Motors and electronics for a wearable robot ride on the wearer's chest, sewn to this band.

- Chest: 345 mm wide and 190 mm deep, flat in front, with corners of about 25 mm radius in front and 80 mm behind.
- Units on the front: the tallest is 98 mm high. Together they weigh up to 7 N, and must neither slide down nor tip.
- Closure: bought hook-and-loop tape, 50 mm wide, each half 1.5 mm thick; the hook piece is 60 mm long. It sits under the left arm, as only the right hand is free.
- The wearer breathes and moves, and must be able to rip it open at once.
- One band, for one wearer.

A heavy spandex, 1 mm thick, gives with each breath and keeps its pull. The band is one open strip, cut flat. The model shows it stretched, as worn, 1136 mm long. Cut to that length it would lie slack, and the flat side leaves only 22 mm to draw the flap forward. It is therefore cut shorter by the cloth's stretch at its pull of 15 N: hang 1.5 kg on a 100 mm wide strip to measure this, and allow none where units or tape are sewn on.

It is 100 mm wide, so that the 98 mm unit is backed over its whole height, which also resists tipping. Pulled to about 15 N, it presses on the body with 2π × 15 = 94 N in all. At a friction of about 0.37 that holds 35 N, five times the load.

The ends overlap at the left. The outer one finishes in a straight flap of 62 mm, which takes the 60 mm of hooks and lies on the flat side of the chest, where the right hand can reach it. The inner end runs on beneath it, 60° round the rear corner, so the loops have a long bed and the pull can be set. The outer layer is shaped to pass over the 3 mm of closed tape.

The model, in build123d:

```python
"""Chest band, drawn stretched, as worn; the cloth is cut shorter, by its stretch at 15 N. An open strip that shuts under the left arm, where the free hand pulls it to about 15 N, or rips it open.
That holds 35 N by friction against the 7 N that ride on it, and 1.5 N m against tipping."""

import math
from build123d import *

BAND_CLOTH = 1
CHEST_WIDTH, CHEST_DEPTH, CHEST_FRONT_R, CHEST_BACK_R, CHEST_BAND = 345, 190, 25, 80, 100
CLOSURE_THICK = 1.5
CLOSURE_FLAP = 62
CLOSURE_WRAP = 60


def sin(degrees):
    return math.sin(math.radians(degrees))


def cos(degrees):
    return math.cos(math.radians(degrees))


def drawn_round(rolls, thickness, first, last):
    """A band drawn tight round circles (centre, radius), taken anticlockwise. first, last: heading and length of its two
    straight ends. Gives its run, and the place of its start."""
    spans = [(Vector(b) - Vector(a), ra - rb) for (a, ra), (b, rb) in zip(rolls, rolls[1:])]
    straights = [first, *[(math.degrees(math.atan2(d.Y, d.X) + math.asin(drop / d.length)), math.sqrt(d.length ** 2 - drop ** 2)) for d, drop in spans], last]
    run = [first[1]]
    for (before, _), (after, length), (_, radius) in zip(straights, straights[1:], rolls):
        run += [((after - before) % 360, radius), length]
    way, (centre, radius) = Vector(cos(first[0]), sin(first[0])), rolls[0]
    return run, Plane(Vector(centre) + Vector(way.Y, -way.X) * (radius + thickness) - way * first[1], x_dir=way, z_dir=(-way.Y, way.X, 0)).location


BACK_LEFT, BACK_RIGHT = [(side * (CHEST_WIDTH / 2 - CHEST_BACK_R), CHEST_DEPTH - CHEST_BACK_R) for side in (1, -1)]
FRONT_LEFT, FRONT_RIGHT = [(side * (CHEST_WIDTH / 2 - CHEST_FRONT_R), CHEST_FRONT_R + BAND_CLOTH) for side in (1, -1)]
CHEST_RUN, CHEST_START = drawn_round(
    [(BACK_LEFT, CHEST_BACK_R + BAND_CLOTH + 2 * CLOSURE_THICK), (BACK_RIGHT, CHEST_BACK_R), (FRONT_RIGHT, CHEST_FRONT_R), (FRONT_LEFT, CHEST_FRONT_R), (BACK_LEFT, CHEST_BACK_R)],
    BAND_CLOTH, (90, CLOSURE_FLAP), (90 + CLOSURE_WRAP, 2))
run = CHEST_RUN
width = CHEST_BAND
thickness = BAND_CLOTH

with BuildPart() as strip:
    with BuildSketch(Plane.XZ):
        with BuildLine():
            Line((0, 0), (0, thickness))
            for side in (0, thickness):
                at, heading = Vector(0, side), 0
                for leg in run:
                    if isinstance(leg, tuple):
                        angle, radius = leg
                        at = JernArc(at, (cos(heading), sin(heading)), radius + (thickness - side if angle > 0 else side), angle) @ 1
                        heading += angle
                    else:
                        at = PolarLine(at, leg, heading) @ 1
            Line(at, at + Vector(sin(heading), -cos(heading)) * thickness)
        make_face()
    extrude(amount=width / 2, both=True)

result = strip.part
```
